Both ends of a switchgear house's shallow roof are open and need closing against rain. One part should fit either end: two per house, 80 a year.

Heights are from the ground, y from the house's front face. The roof's end shows this outer profile: upright rims at y = -3 and y = 1984 (the rear one flares out below 2320), eaves at 2370 with an outside bend radius of 6, and a ridge at 2408 in the middle.

The end walls lie in the plane of the roof's cut ends, and this part goes outside that plane. At the far end the wall is fixed and rises past 2324. At the near end it is a removable panel with its top edge at 2324. That panel can sink by only 14 mm before it is drawn outward, and must then pass beneath this part. In service the overlap should be as deep as that allows.

It bears no load beyond handling and weather.

Closing the roof's end takes only a flat plate, laser cut from 3.04 mm mild steel, welded along the roof's edge and painted. Its upper outline repeats the roof's outer profile, with 6 mm radii at the eaves, so above the rear flare the weld runs along flush edges and no ledge holds water.

The foot is the one height left to choose. The near panel's top sinks from 2324 to 2310 when it is taken out. With the foot at 2312, 2 mm remain for it to pass, and in service the plate overlaps the panel by 12 mm. A lower foot would soon trap the panel; a higher one would give rain a shorter way in.

The plate is 1987 mm long, 58 mm high at the eaves and 96 mm at the ridge. It is symmetrical about the ridge and has no holes or bends, so the same piece turns round to fit the other end.

CAD program (OpenSCAD, mm):

```openscad
// Gable.

$fn = 96;

T = 3.04;  // 11 gauge sheet, for this plate and the roof
BEND = 2 * T;  // outside radius of the roof's bends at the eaves
EDGE_BREAK = 0.25;  // on pieces too large to tumble, cut edges that a hand meets are sanded off before the coat
DEPTH = 1981;
ROOF_RIM = 2312;
ROOF_EAVE = 2370;
ROOF_RIDGE = 2408;

// Sketch plane in y and z.
module side(x = 0) {
    translate([x, 0, 0]) rotate([90, 0, 90]) children();
}

// The roof line, with rounded corners at the eaves.
module roof_line() {
    slope = atan((ROOF_RIDGE - ROOF_EAVE) / (DEPTH / 2 + T));
    leg = BEND / tan(45 + slope / 2);
    hull() {
        polygon([[DEPTH + T, ROOF_RIM], [DEPTH / 2, ROOF_RIDGE], [-T, ROOF_RIM]]);
        for (y = [-T + BEND, DEPTH + T - BEND])
            translate([y, ROOF_EAVE - leg]) circle(BEND);
    }
}

// Extrudes a convex outline, with the cut edges deburred on both faces.
module broken_sheet(length, size) {
    hull() {
        translate([0, 0, size]) linear_extrude(length - 2 * size) children();
        linear_extrude(length) offset(delta = -size) children();
    }
}

side() broken_sheet(T, EDGE_BREAK) roof_line();
```
